- Half the insulating case of one pole in a three-pole 100 A, 690 V fuse switch. Poles stand at 35 mm pitch, but the 37 mm mechanism parts the first from the second.
- Datum: rotor axis at the pole's middle; X forward, Y up.
- Rotor: 25 mm journals turn in the side walls.
- Metal tie bolts, 4 mm, cross the pole at (-11, 35) and (11, -35); 5 mm dowels enter at (-11, -35) and (11, 35).
- Fuse body: 31 mm across, 60 long, centred at X = 57.8. Its live pads, 26 x 2.5 mm, have front faces at X = 42, reach Y = ±54 and must not turn under an M5 screw.
- Cable terminals, 20 x 2.5 mm, front face X = 6, leave at top and bottom.
- Terminal blocks close the open top and bottom round them; each half holds the blocks by 4.6 mm pegs at (-17, 41) and (17, -41).
- Arc plates, 1 mm thick, radii 24 to 31.5: at 59, 66 and 73 degrees in one half, at 45, 52 and 59 in the other.
- A cover closes the front at X = 71.
- Cover lock: a slider behind the fuse that holds the cover while the switch is on. The rotor moves it 11.6 mm along Y by a fork 2 mm thick.
- Each fuse gives off 8 W, so air must pass.
- 180,000 halves a year.

One mould should make both halves, so each shell is closed by its twin turned over about X. The arc comb therefore has five slots, and each half fills the three it needs.

Glass-filled, flame-retardant PA6 insulates and stands up to the arc's heat. It is injection moulded with walls near 2 mm. Beside the fuse they thin to 1.3 mm, which leaves a 32.4 mm bay for the 31 mm body within the 35 mm pitch.

The tie bolts are metal and pass close to live copper. Each runs in a moulded tube, 7.9 mm across at its root, that reaches through a 9.8 mm sleeve in the twin, so there is no open seam beside the bolt. The tube mouths also take the dowels.

Pockets hold the edges of the fuse pads against the screw's torque. Slots 2.2 mm wide let air through both ends of the fuse chamber. From X = 34 to 52, beside the live pads, they are blind and the halves overlap by 5 mm. The rotor's bearing is 25.35 mm.

The model, in FreeCAD:

```python
"""Pole shell. Half a pole. Its twin, turned over, closes it, and the tubes of each pass through the other."""

import FreeCAD as App
import Part
from FreeCAD import Vector
import math

WALL, DRAFT, PLAY = 2, 0.6, 0.2
POLE_W = 35
SIDE = POLE_W / 2
FLOOR = SIDE - WALL
BACK, BODY_H, NOTCH_X, NOTCH_Y = -32.5, 44, -21.5, 34
CHAMBER_X, CHAMBER_H, FRONT = 30, 58.5, 79
SEAM = [(71, 38), (74, 35)]  # step in the edge that the fuse cover sits on
RIM = SEAM[0][0]
HOOD = [(17, 50.2), (31, 50.2), (31, 58), (24.5, 58)]
RIB_Z, RIB_X, RIB_W, RIB_H = (4.5, 9.5, 14.3), (34, 68), 1.6, 0.7
VENT_Z, VENT_X, VENT_L, VENT_W = (7, 12), (40, 51, 62), 8.5, 2.2
GUARD_X, LAP = (34, 52), 5  # beside the live fuse pads the vents are blind and the shells overlap
HOOD_SCREW, HOOD_SCREW_L, HOOD_FLOOR = (27.2, 54.1), 9.5, 2.5
TIE, TUBE_D, TUBE_SUNK, TIE_HOLE, SPOT_D, SPOT_DEPTH = (-11, 35), 7.9, 3.5, 4.7, 9.4, 0.4
SLEEVE_D = 9.8
SLEEVE_Z = 0.5
DOWEL_D = 5
DOWEL_SEAT = 4.4
PEG, PEG_D, PEG_CORE = (-17, 41), 4.6, 2.6
NICK, DOTS, SEAL_X, SEAL_D = (-28.5, 28), (29, 2.25), (70.2, 75.6), 1.7
TAB_X, TAB_Y = 21, 36.4
BAR_T, BAR_W, BEND_R, RELIEF = 2.5, 20, 2, 2.6
TERMINAL_X = 6
CONTACT_Z = 7  # the upper and lower contacts lie on either side of the middle
TERMINAL_BEND, SUPPORT_BEND, SUPPORT_HEEL = (27.8, 41), (13, 27.5), 3
PAD_X, PAD_W, PAD_END, PAD_CLEAR = 42, 26, 54, 21.2
BAY_W, BAY_L, BAY_X = 32.4, 66, 53  # takes bodies up to 65 long and 32 across, which is all that the pole pitch allows
JOURNAL_R = 12.5
ARC_T = 1
ARC_ANGLES = (45, 52, 59, 66, 73)
ARC_R = (24, 28.2, 31.5)
LOCK_X, LOCK_Z, LOCK_W, LOCK_T = (PAD_X + 1.8, PAD_X + 4.6), (11.6, 13.9, FLOOR - PLAY), 5, 2
CAM_R = 17
CAM_OFF = -26
LATCH_W = 8
LATCH_Z = 62
BARB = 1


def polar(r, angle):
    return r * math.cos(math.radians(angle)), r * math.sin(math.radians(angle))


def opposite(point):
    return [point, (-point[0], -point[1])]


def flip(points, way):
    """The outline itself, or its mirror image if way is -1."""
    return [(x, way * y, *r) for x, y, *r in points]


def both_halves(points):
    """Closes the upper half of an outline with its mirror image."""
    return points + flip(reversed(points), -1)


def rect(x0, x1, y0, y1, *r):
    return [(x0, y0, *r), (x1, y0, *r), (x1, y1, *r), (x0, y1, *r)]


def pad(points, start, end, draft=DRAFT):
    """Extrudes a polygon between two levels, narrowing by the draft; a third number rounds that corner."""
    rise = Vector(0, 0, end - start)
    inset = abs(end - start) * math.tan(math.radians(draft))
    corners = [Vector(p[0], p[1], start) for p in points]
    sides = list(zip(corners, corners[1:] + corners[:1]))
    turn = math.copysign(1, sum(a.x * b.y - b.x * a.y for a, b in sides))
    normals = [Vector(a.y - b.y, b.x - a.x, 0).normalize() * turn for a, b in sides]  # these point inwards

    walls, rails = [], []  # the rails are the lines where the walls meet
    for i, corner in enumerate(corners):
        n1, n2 = normals[i - 1], normals[i]
        mitre = (n1 + n2) * (1 / (1 + n1.dot(n2)))
        if len(points[i]) == 3:
            axis = n1.cross(n2)
            r = math.copysign(points[i][2], axis.z * turn)  # negative in a hollow corner
            centre = corner + mitre * r
            rails.append([(centre - n * r, centre - n * (r - inset) + rise) for n in (n1, n2)])
            walls.append(Part.makeLine(*rails[-1][0]).revolve(centre, axis, math.degrees(n1.getAngle(n2))))
        else:
            rails.append([(corner, corner + mitre * inset + rise)])
    for first, second in zip(rails, rails[1:] + rails[:1]):
        (a, b), (d, c) = first[-1], second[0]
        walls.append(Part.Face(Part.makePolygon([a, b, c, d, a])))

    caps = []
    for z in (start, end):
        edges = [e for wall in walls for e in wall.Edges if abs(e.CenterOfMass.z - z) < 1e-6]
        caps.append(Part.Face(Part.Wire(Part.sortEdges(edges)[0])))
    return Part.Solid(Part.Shell(walls + caps))


def circles(d, centres, start, end, draft=DRAFT):
    """Round pads, one on each centre."""
    h = abs(end - start)
    r = d / 2 - h * math.tan(math.radians(draft))
    return [Part.makeCone(d / 2, r, h, Vector(x, y, start), Vector(0, 0, end - start)) for x, y in centres]


def sector(r0, r1, angle0, angle1, start, end):
    """A pad in the shape of a piece of a ring."""
    wedge = pad([(0, 0), polar(1.2 * r1, angle0), polar(1.2 * r1, angle1)], start, end)
    outer = circles(2 * r1, [(0, 0)], start, end)[0]
    inner = circles(2 * r0, [(0, 0)], start, end, -DRAFT)[0]
    return wedge.common(outer).cut(inner)


def upright(shape, x, z):
    """Turns a pad so that it rises along y, with its own x along z."""
    return shape.rotated(Vector(0, 0, 0), Vector(1, 1, 1), -120).translated(Vector(x, 0, z))


CAM = polar(CAM_R, CAM_OFF)


def chamber_vents():
    vent = pad(rect(-VENT_W / 2, VENT_W / 2, -VENT_L / 2, VENT_L / 2), CHAMBER_H + 1, CHAMBER_H - WALL - 1, 1)
    guard = pad(rect(*GUARD_X, 0, CHAMBER_H - 0.7), 0, SIDE, 0)
    vents = [upright(vent, x, z).cut(guard) for x in VENT_X for z in VENT_Z]
    return vents + [v.mirror(Vector(0, 0, 0), Vector(0, 1, 0)) for v in vents]


TERMINAL_ROOT = TERMINAL_X - BAR_T - BEND_R
ARC_HALF = FLOOR - PLAY - CONTACT_Z

inner_x, inner_h, terminal_y = CHAMBER_X + WALL, CHAMBER_H - WALL, TERMINAL_BEND[0]
chamber = [(CHAMBER_X, CHAMBER_H, 1), (RIM, CHAMBER_H)]
side = [(BACK, NOTCH_Y, 1), (NOTCH_X, NOTCH_Y, 3), (NOTCH_X, BODY_H, 1), (CHAMBER_X, BODY_H), *chamber, *SEAM]
shell = pad(both_halves(side), FLOOR, SIDE, 1)
rear = [(BACK, NOTCH_Y, 1), (NOTCH_X - 3, NOTCH_Y), (NOTCH_X - 3, NOTCH_Y - WALL), (BACK + WALL, NOTCH_Y - WALL, 1)]
shell = shell.fuse(pad(both_halves(rear), FLOOR, 0))
shell = shell.fuse(pad(both_halves([*chamber, (RIM, inner_h), (inner_x, inner_h, 1)]), FLOOR, 0))

behind = PAD_X - BAR_T - 0.1
for way, pad_start, hood_floor, hole in ((1, SUPPORT_BEND[1] + RELIEF, HOOD_FLOOR, 2.4), (-1, SUPPORT_BEND[0], HOOD_SCREW_L - HOOD_FLOOR, 1.8)):
    shell = shell.fuse(pad(flip(HOOD, way), FLOOR, 0))
    shell = shell.cut(pad(flip([(20.1, 51.4), (CHAMBER_X, 51.4), (CHAMBER_X, 56.8), (25.2, 56.8)], way), FLOOR, hood_floor))
    # A screw at the bottom of each hood joins the halves at the fuse chamber
    shell = shell.cut(circles(hole, flip([HOOD_SCREW], way), 0, hood_floor))
    # Pocket for the edge of a fuse pad, whose ends take the fuse screw's torque
    shell = shell.fuse(pad(flip(rect(behind - 1.5, PAD_X + 1.6, pad_start - 1.8, inner_h + 1), way), FLOOR, PAD_CLEAR / 2))
    shell = shell.cut(pad(flip(rect(behind, PAD_X + 0.1, pad_start - 0.1, PAD_END + 0.1), way), PAD_CLEAR / 2, PAD_W / 2 + 0.1))
    shell = shell.cut(pad(flip(rect(PAD_X - BAR_T, PAD_X, pad_start + 3, PAD_END - 3), way), PAD_W / 2, FLOOR))
    # Catch for the cover's latch
    shell = shell.cut(pad(flip(rect(LATCH_Z - 2, LATCH_Z + 1, inner_h - 1, inner_h + BARB), way), 0, LATCH_W / 2 + PLAY))
shell = shell.fuse(pad(rect(*GUARD_X, inner_h - 0.7, inner_h + 0.8), FLOOR, -LAP))
shell = shell.cut(pad(rect(*GUARD_X, -inner_h - 0.75, 1 - inner_h), 0, LAP + PLAY))
shell = shell.cut(pad(rect(BAY_X, FRONT, -BAY_L / 2, BAY_L / 2), FLOOR, BAY_W / 2))

# Rib that holds the cover lock down, and a slit for its fork
shell = shell.fuse(pad(rect(LOCK_X[1] + PLAY, LOCK_X[1] + 2.7, 12, inner_h + 0.5), FLOOR, LOCK_Z[1] + PLAY))
shell = shell.cut(pad(rect(CHAMBER_X - 1, inner_x + 1, CAM[1] - LOCK_W + PLAY, LOCK_W - PLAY - CAM[1]), 0, LOCK_T / 2 + PLAY))
for way in (1, -1):
    rib = pad(rect(-RIB_W / 2, RIB_W / 2, *RIB_X), way * (CHAMBER_H - 0.5), way * (CHAMBER_H + RIB_H), 5)
    shell = shell.fuse([upright(rib, 0, z) for z in RIB_Z])
shell = shell.cut(chamber_vents())

# The fuse support passes the partition between a notch and the twin's tongue
low, high = SUPPORT_BEND
shell = shell.cut(pad(rect(CHAMBER_X - 1, inner_x + 1, SUPPORT_HEEL - 0.5, high + PLAY), 0, CONTACT_Z + BAR_T / 2 + 0.1))
shell = shell.fuse(pad(rect(CHAMBER_X + PLAY, inner_x - PLAY, 0.1 - high, -0.1 - low), 0, -CONTACT_Z + BAR_T / 2 + 0.1))

# Seat for the twin's terminal, and a post that holds this one's terminal in the twin's seat
shell = shell.fuse(pad(rect(TERMINAL_X - BAR_T - 1.8, TERMINAL_X + 2.6, -terminal_y - 6, 2.2 - terminal_y, 0.5), FLOOR, BAR_W / 2 - 5))
for length, depth in ((7, BAR_W / 2 + 0.1), (3, FLOOR)):
    shell = shell.cut(pad(rect(TERMINAL_X - BAR_T - 0.15, TERMINAL_X + 0.15, -terminal_y - length, 0.15 - terminal_y), BAR_W / 2 - 5, depth))
shell = shell.fuse(pad(rect(TERMINAL_ROOT - 10, TERMINAL_ROOT - 6, terminal_y + 3, terminal_y + 6, 0.5), FLOOR, CONTACT_Z + BAR_T / 2 + 0.1))

# Comb into which this half's arc plates are pressed, and a rib that keeps the twin's plates down
span = ARC_ANGLES[0] - 4, ARC_ANGLES[-1] + 4
shell = shell.fuse(sector(ARC_R[0] - 1.3, ARC_R[2] + 1.8, *span, FLOOR, FLOOR - 3))
slot = pad(rect(ARC_R[0] + 0.04, ARC_R[2] - 0.04, -ARC_T / 2, ARC_T / 2), FLOOR - 3, FLOOR - PLAY, 0)
shell = shell.cut([slot.rotated(Vector(0, 0, 0), Vector(0, 0, 1), a) for a in ARC_ANGLES])
shell = shell.fuse(sector(ARC_R[2] - 3, ARC_R[2] - 1.3, -span[1], -span[0], FLOOR, ARC_HALF - CONTACT_Z + PLAY))

# Tubes that insulate the tie bolts or take the dowels, and sleeves that overlap the twin's tubes
twin = opposite((TIE[0], -TIE[1]))
shell = shell.fuse(circles(SLEEVE_D, twin, FLOOR, SLEEVE_Z))
shell = shell.cut(circles(TUBE_D - 0.15, twin, SLEEVE_Z, SIDE))
shell = shell.fuse(circles(TUBE_D, opposite(TIE), FLOOR, TUBE_SUNK - SIDE))
shell = shell.cut(circles(TIE_HOLE, opposite(TIE), SIDE, -SIDE, 0.5))
for mouth, way in ((SIDE, -1), (TUBE_SUNK - SIDE, 1)):
    shell = shell.cut(circles(DOWEL_D + 0.1, opposite(TIE), mouth, mouth + way * DOWEL_SEAT, 0.5))
shell = shell.cut(circles(SPOT_D, opposite(TIE), SIDE, SIDE - SPOT_DEPTH))
shell = shell.fuse(circles(PEG_D, opposite(PEG), FLOOR, FLOOR - 2.5))
shell = shell.cut(circles(PEG_CORE, opposite(PEG), SIDE, FLOOR - 1.5))

# Bearing of the rotor
shell = shell.cut(circles(2 * JOURNAL_R + 0.35, [(0, 0)], SIDE, FLOOR))

# Holes, marks and catches for accessories
shell = shell.cut(circles(SEAL_D, [(SEAL_X[0], 0)], SIDE, FLOOR))
shell = shell.cut(circles(2, [DOTS, (DOTS[0], -DOTS[1])], SIDE, SIDE - 1.1))
groove = [(TAB_X, BODY_H + 1), (TAB_X, TAB_Y), (CHAMBER_X, TAB_Y), (CHAMBER_X, BODY_H), (CHAMBER_X - 0.8, BODY_H),
          (CHAMBER_X - 0.8, TAB_Y + 0.8), (TAB_X + 0.8, TAB_Y + 0.8), (TAB_X + 0.8, BODY_H + 1)]
nick = rect(NICK[0] - 1.6, NICK[0] + 1.6, NICK[1] - 1, NICK[1] + 1)
for way in (1, -1):
    shell = shell.cut(pad(flip(groove, way), SIDE, SIDE - 0.5, 0))
    shell = shell.cut(pad(flip(nick, way), SIDE, SIDE - 1.1))

result = shell.removeSplitter()
Part.show(result)
```
